- Holds a satellite antenna upright on top of a drone, and its cable connector.
- Antenna: 75 mm to its top above the deck, 28 g, with a straight round foot 31 mm across. It screws onto the connector. A recess underneath, 10 mm across and 2.2 mm deep, clears the connector's nut.
- Connector: SMA bulkhead jack, 1/4-36 thread 10 mm long, 8 mm hexagon behind the panel, and a nut 1.8 mm thick. Its cable leaves downward.
- Deck: 2 mm sheet with a 20.2 mm hole. A ring nut M20 x 1, 9 mm high, is free to use underneath.
- People grab it: allow 50 N sideways at the antenna's top.
- Rain.
- 300 needed each year.

A connector alone would snap when someone grabs the antenna, so the base takes the side load through a cup. Its 31.2 mm bore holds 18 mm of the antenna's foot with 0.1 mm of play all round.

The cup's floor is 3 mm thick. With the 1.8 mm nut on it, 5.2 mm of the jack's thread remains, and the antenna's thread, which starts above its recess, takes 4.8 mm of it. A 6.5 mm hole passes the jack.

The cup has no drain: through an open gap round the foot, rain would run in and stand at the connector, up to 18 mm deep. So once the antenna is screwed down, a 2 mm bead of neutral-cure silicone closes the gap between its foot and the cup's rim, all the way round. The rim's flat top ends 1.45 mm out from the foot, and its chamfer 2.25 mm out: a 2 mm bead ends on the chamfer, but a 3 mm bead would hang over the edge. To change the antenna, cut the bead, and lay a new one afterwards.

Below, an M20 x 1 stud goes through the deck. It is 11 mm long: 2 for the sheet and 9 for the ring nut. A 14 mm bore gives the jack's hexagon and cable room. The weakest section is the thread relief, 18.4 mm outside. There 50 N × 75 mm gives 3.75 N m, about 9 MPa.

The 35.5 mm shoulder spreads the load on the thin deck. Every feature is round about one axis, so the piece is turned from 6061-T6 bar, stud first and cup second.

The model, in CadQuery:

```python
"""Antenna base. A cup for the antenna, with an M20 x 1 stud through the deck."""

import cadquery as cq

SMA_HOLE = 6.5
ANTENNA_FOOT_D = 31
BASE_D = 35.5
BASE_H = 22  # at this rim, a bead of silicone seals the antenna's foot against rain
BASE_FLOOR = (1, 4)
BASE_THREAD = 20
BASE_STUD = 11
BASE_BORE = 14


def turned(profile):
    """Revolves a profile of (radius, z) about z."""
    return cq.Workplane("XZ").polyline(profile).close().revolve(360, (0, 0), (0, 1))


BASE_RELIEF = (BASE_THREAD / 2 - 0.8, 1.8)
BASE_CUP = [(ANTENNA_FOOT_D / 2 + 0.6, BASE_H), (ANTENNA_FOOT_D / 2 + 0.1, BASE_H - 0.5), (ANTENNA_FOOT_D / 2 + 0.1, BASE_FLOOR[1]), (SMA_HOLE / 2, BASE_FLOOR[1])]
BASE_OUTSIDE = [(BASE_D / 2 - 0.8, BASE_H), (BASE_D / 2, BASE_H - 0.8), (BASE_D / 2, 0)]
BASE_STUD_SIDE = [(BASE_THREAD / 2 - 0.8, -BASE_STUD), (BASE_THREAD / 2, 0.8 - BASE_STUD), (BASE_THREAD / 2, -BASE_RELIEF[1]), (BASE_RELIEF[0], -BASE_RELIEF[1]), (BASE_RELIEF[0], 0)]

base = turned(BASE_OUTSIDE + BASE_STUD_SIDE[::-1] + [(BASE_BORE / 2, -BASE_STUD), (BASE_BORE / 2, BASE_FLOOR[0]), (SMA_HOLE / 2, BASE_FLOOR[0])] + BASE_CUP[::-1])

result = base
```
